Under each of the two cells in a server battery we want something soft that sets the cell's height and keeps it from hammering on the circuit board. With a 42 g cell and 30 g shocks, that is 12 N.

Measure from the board's face, under the middle of the cell. A card strip 0.2 mm thick and 11 mm wide covers the board. The cell, 18.4 mm in diameter and 65 mm long, has its axis 9.9 mm up. Tape is wound round one end of the cell, covering up to 10 mm of it. A thermistor bead stands beside the cell, its near side 5.8 mm from the centre line. The cell must not wander before its other fixings have set. 100,000 a year.

The height is what counts: 9.9 − 9.2 − 0.2 leaves 0.5 mm, so that is the thickness. Flame-retardant foam tape of that gauge, adhesive on both faces, holds the cell to the card strip while everything else sets.

The length is 42 mm, centred under the cell. That leaves 11.5 mm free at each end, so it never climbs onto the wound tape and tilts the cell, yet it supports nearly two thirds of the length.

At 10 mm wide it stays on the card strip, with 0.5 mm to spare each side, and clear of the thermistor. It is die-cut, with corners of 1.2 mm radius.

The part in CadQuery (millimetres):

```python
"""Cushion. z = 0 is its underside, which lies on the card strip, 0.2 mm above the board's face."""

import cadquery as cq

LABEL_R = 1.2
FOAM_W = 10
CUSHION_L, CUSHION_T = 42, 0.5
length = CUSHION_L
width = FOAM_W
thickness = CUSHION_T

result = (
    cq.Workplane("XY")
    .rect(length, width)
    .extrude(thickness)
    .edges("|Z")
    .fillet(LABEL_R)
)
```
